- Needed: 100,000 a year, for a hand-posed toy robot.
- Job: back half of the left forearm with its closed fist. With the front half it shuts round the elbow and limits how far the arm bends.
- Datum: elbow centre, on the seam between the halves; x along the elbow axis, z up the forearm.
- Upper arm: knuckle 17 mm across and 10.6 mm wide; trunnions 6 mm, to x ±8.8; one rubber ring of 1.5 mm cord on each.
- The upper arm's lug is 9 mm wide and reaches 11 mm from the axis; its back face lies 2 mm behind the seam when the arm is straight. Bending ends at 55°.
- Front half: 4.8 mm screw bosses flush with the seam at z −19 (x 0) and z −45 (x 0.5).
- Load: 15 N at the fist's end, 66 mm from the elbow, at full bend.

At full bend, 15 N at 66 mm gives 1 N m on the stop. The stop is a wedge set at 55°, wider than the 9 mm lug, which touches it from 8.7 to 11 mm radius. That makes about 100 N on 21 mm², 5 MPa, well within reach of ABS.

The shell is injection moulded with 1.7 mm walls and parts at the seam, so each trunnion bearing is an open half-round of 6.2 mm that needs no side core. Two thick cheeks carry these bearings. Their inner faces stand 6.4 mm from the centre at the rings and squeeze the rubber rings by about a quarter, which holds the pose. Ramped edges lead the rings in as the halves close.

Two screw tubes reach 1.2 mm past the seam and take the front half's bosses, so the same joints fasten and locate. The screw heads sink into wells at the back, out of sight from the front. Fingers and the larger share of the side pod are moulded on.

The model, in CadQuery:

```python
"""Left forearm rear."""

import math
from itertools import combinations
import cadquery as cq

WALL = 1.7
DRAFT = 1.0
PIN_DRAFT = 0.6
PLAY = 0.2
CLEARANCE_D, WELL_D = 2.5, 4.8
BOSS_D, TUBE_D, SPIGOT, SEAT = 4.8, 7.2, 1.2, 1.6
ELBOW_BEND = 55
RAMP = 1.6
RING_RAMP = 0.5
KNUCKLE_R = 8.5
KNUCKLE_HALF = 5.3
TRUNNION_R, TRUNNION_END = 3, 8.8
LUG_R, LUG_HALF = 11, 2  # the stop lug: 2 behind the seam
CHEEK_X = KNUCKLE_HALF + 1  # with their draft, the cheeks squeeze each ring by a quarter
GAUNTLET = [(-11, 0, 2), (-9, 4, 4.5), (11, 4, 4.5), (11, 0, 4.5), (-11.8, 5, -2), (-11.8, 5, -20), (11, 7, -2), (11, 7, -20)]
GAUNTLET_PLATE = [(4.5, 12.8, -5), (4.5, 12.8, -15.3)]
WRIST = [(-9, 4, -15), (-8.5, 4, -37), (10, 5, -15), (10, 5, -37), (-5, 9.5, -15), (5, 9.5, -15), (-5, 9.3, -37), (5, 9.3, -37)]
CUFF = [(-10.5, 5, 0), (10.5, 6.5, 0), (-5, 13, 0), (5, 13, 0)]
CUFF_Z = (-31, -39)
CUFF_SEAM = (-32, -40)
SHIELD = [(13.5, 8.3, 0.5), (13, 8.3, -44), (19.8, 2.5, -4), (19.8, 2.5, -37), (17, 0, 3), (9, 4, 3), (8, 7, -40), (14, 0, -45.5), (4.5, 6, 0.5), (4.5, 6.5, -39)]
FIST = [(7.3, 5, -32), (8, 5, -51), (3.5, 5, -62), (-4, 5, -66), (-9, 4, -60.5), (-5, 5, -32), (4, 9.5, -33), (4, 9.5, -51), (1, 9, -58), (-3, 9, -61), (-3, 9.5, -33)]
FINGERS = [(-10.3, 5, -52.5), (-10.5, 5, -59.5), (-4, 8, -62), (-3, 8, -51), (-7, 7.5, -53), (-7.5, 7.5, -59)]
POD_BARREL = (9.5, 16, -55, 4)  # from, to, bottom, top
POD_DEPTH = 10
POD_CLAMPS, POD_CLAMP_H, POD_LUG_X = (-11, -37.5), 8.5, 23.5
MUZZLE = [(9.3, -51), (17.3, -51), (16.3, -62.5), (9.8, -62.5)]
FOREARM_SCREWS = [(0, -19, 0), (0.5, -45, 0)]


def sin(angle):
    return math.sin(math.radians(angle))


def cos(angle):
    return math.cos(math.radians(angle))


def tan(angle):
    return math.tan(math.radians(angle))


def dot(a, b):
    return sum(p * q for p, q in zip(a, b))


def both(points):
    """The points and their mirror images."""
    return points + [(-a, d, z) for a, d, z in points]


def raised(outline, depth):
    """An outline's corners at a depth."""
    return [(a, depth, z) for a, z in outline]


def rectangle(a0, a1, z0, z1):
    return [(a0, z0), (a1, z0), (a1, z1), (a0, z1)]


def facet_planes(points, draft):
    """The planes (normal, distance) of the facets stretched over corner points, each with its draft."""
    corners, planes = sorted({*points, *((a, 0, z) for a, _, z in points)}), {}
    for p, q, r in combinations(corners, 3):
        u, v = ([b - a for a, b in zip(p, other)] for other in (q, r))
        normal = [u[i - 2] * v[i - 1] - u[i - 1] * v[i - 2] for i in range(3)]
        size = math.hypot(*normal)
        if size < 1e-6:
            continue
        for way in (1, -1):
            n = [way * c / size for c in normal]
            reach = dot(n, p)
            if n[1] > -0.5 and all(dot(n, c) < reach + 1e-6 for c in corners):
                if n[1] < sin(draft):
                    pivot = min((c for c in points if dot(n, c) > reach - 1e-6), key=lambda c: c[1])
                    level = math.hypot(n[0], n[2])
                    n = [n[0] / level * cos(draft), sin(draft), n[2] / level * cos(draft)]
                    reach = dot(n, pivot)
                planes[tuple(round(c, 5) for c in n)] = (n, reach)
    return list(planes.values())


def block(points, inset=0.0, draft=DRAFT):
    """A faceted, drafted body that stands on the seam and reaches the corner points; with inset, the room in it."""
    planes = [(n, reach - inset) for n, reach in facet_planes(points, draft)] + [((0, -1, 0), 0)]
    faces = []
    for normal, reach in planes:
        sheet = cq.Plane(origin=tuple(c * reach for c in normal), normal=tuple(normal))
        loop = [sheet.toWorldCoords((600 * u, 600 * v)).toTuple() for u, v in rectangle(-1, 1, -1, 1)]
        for n, limit in planes:
            kept = []
            for p, q in zip(loop, loop[1:] + loop[:1]):
                s, t = dot(n, p) - limit, dot(n, q) - limit
                if s < 1e-8:
                    kept.append(p)
                if min(s, t) < -1e-8 and max(s, t) > 1e-8:
                    kept.append(tuple(a + (b - a) * s / (s - t) for a, b in zip(p, q)))
            loop = kept
        loop = [p for p, q in zip(loop, loop[1:] + loop[:1]) if math.dist(p, q) > 1e-6]
        if len(loop) > 2:
            wire = cq.Wire.makePolygon([cq.Vector(*p) for p in loop], close=True)
            faces.append(cq.Face.makeFromWires(wire))
    return cq.Workplane(obj=cq.Solid.makeSolid(cq.Shell.makeShell(faces)))


def bar(a0, a1, z0, z1, depth):
    """A drafted box from the seam out to a depth."""
    return block(raised(rectangle(a0, a1, z0, z1), depth))


def recess(points, top=45, draft=DRAFT):
    """A drafted pocket that comes from outside, down to the corner points."""
    return block([(a, top - d, z) for a, d, z in points], draft=draft).mirror("XZ").translate((0, top, 0))


def rib(a0, a1, z0, z1, depth):
    """A rib that comes from the shell's wall and ends at a depth."""
    return recess(raised(rectangle(a0, a1, z0, z1), depth), draft=PIN_DRAFT)


def turned(profile, origin):
    """A profile of (radius, depth) turned about the pull."""
    return cq.Workplane("XY").polyline(profile).close().revolve(360, (0, 0), (0, 1)).translate(origin)


def screw_tube(a, z, m):
    """The tube that meets a screw boss from the other shell."""
    r, start, end = TUBE_D / 2, -m - SPIGOT, 45
    grow = (end - start) * tan(PIN_DRAFT)
    return turned([(0, start), (r, start), (r + grow, end), (0, end)], (a, 0, z))


def screw_well(a, z, m):
    """In each tube: a socket for the boss, the screw's seat, and the well for its head."""
    s, c, w = (BOSS_D + PLAY) / 2, CLEARANCE_D / 2, WELL_D / 2
    profile = [(0, -SPIGOT - 0.1), (s + 0.15, -SPIGOT - 0.1), (s, 0), (c, 0), (c, SEAT), (w, SEAT), (w + 45 * tan(PIN_DRAFT), 45), (0, 45)]
    return turned(profile, (a, -m, z))


def forearm_form(inset=0.0):
    cuff = [(a, d, z) for a, d, _ in CUFF for z in (CUFF_SEAM if d < 10 else CUFF_Z)]
    x0, x1, bottom, top = POD_BARREL
    barrel = raised(rectangle(x0, x1, bottom, top), POD_DEPTH)
    form = block(GAUNTLET + both(GAUNTLET_PLATE), inset)
    for points in (WRIST, cuff, SHIELD, FIST, barrel, raised(MUZZLE, POD_DEPTH + 0.8)):
        form = form.union(block(points, inset))
    return form


def elbow_socket():
    r = TRUNNION_R + PLAY / 2
    opening = bar(-CHEEK_X, CHEEK_X, -KNUCKLE_R, 8, KNUCKLE_R + 0.9)
    lead_in = block(both([(x, d, z) for x, d in ((CHEEK_X + 0.1 + RING_RAMP, 0), (CHEEK_X + 0.1, RAMP)) for z in (-TRUNNION_R - 2, 7)]))
    trunnions = (
        cq.Workplane("XY")
        .polyline([(-TRUNNION_END - 0.6, 0), (-TRUNNION_END - 0.5, -r), (TRUNNION_END + 0.5, -r), (TRUNNION_END + 0.6, 0)])
        .close()
        .revolve(360, (0, 0), (1, 0))
    )
    return opening.union(lead_in).union(trunnions)


# half of the left forearm with its fist and pod; the origin is the middle of the elbow
form = forearm_form()
arm = form.union(block(FINGERS))
for z in POD_CLAMPS:
    arm = arm.union(bar(POD_BARREL[1] - 1, POD_LUG_X, z + 0.5, z + POD_CLAMP_H - 0.3, 4.3))
    arm = arm.union(bar(POD_BARREL[0] - 1.5, POD_BARREL[1] + 1, z, z + POD_CLAMP_H, POD_DEPTH + 1.3))
arm = arm.cut(forearm_form(WALL))

# cheeks for the trunnions; ribs and tubes end in the middle of the wall
mid_wall = forearm_form(WALL / 2)
for way, thick in ((1, 4.4), (-1, 5)):
    cheek = rib(way * (CHEEK_X - 0.3), way * (CHEEK_X + thick), -TRUNNION_R - 3, 8, 0)
    arm = arm.union(cheek.intersect(mid_wall))

# the tubes' spigots stand out beyond the seam
tube_room = mid_wall.union(cq.Workplane("XY").box(100, 10, 200).translate((0, -5, 0)))
for screw in FOREARM_SCREWS:
    arm = arm.union(screw_tube(*screw).intersect(tube_room))

arm = arm.cut(elbow_socket())
for screw in FOREARM_SCREWS:
    arm = arm.cut(screw_well(*screw))

# the elbow's stop
face = [(LUG_HALF * cos(ELBOW_BEND) + r * sin(ELBOW_BEND), LUG_HALF * sin(ELBOW_BEND) - r * cos(ELBOW_BEND)) for r in (KNUCKLE_R + PLAY, LUG_R + 1.5)]
stop = recess([(a, d, z) for a in (-CHEEK_X - 0.5, CHEEK_X + 0.5) for d, z in [*face, (KNUCKLE_R + 0.5, -1.5)]], draft=PIN_DRAFT)
arm = arm.union(stop.intersect(form))

result = arm
```
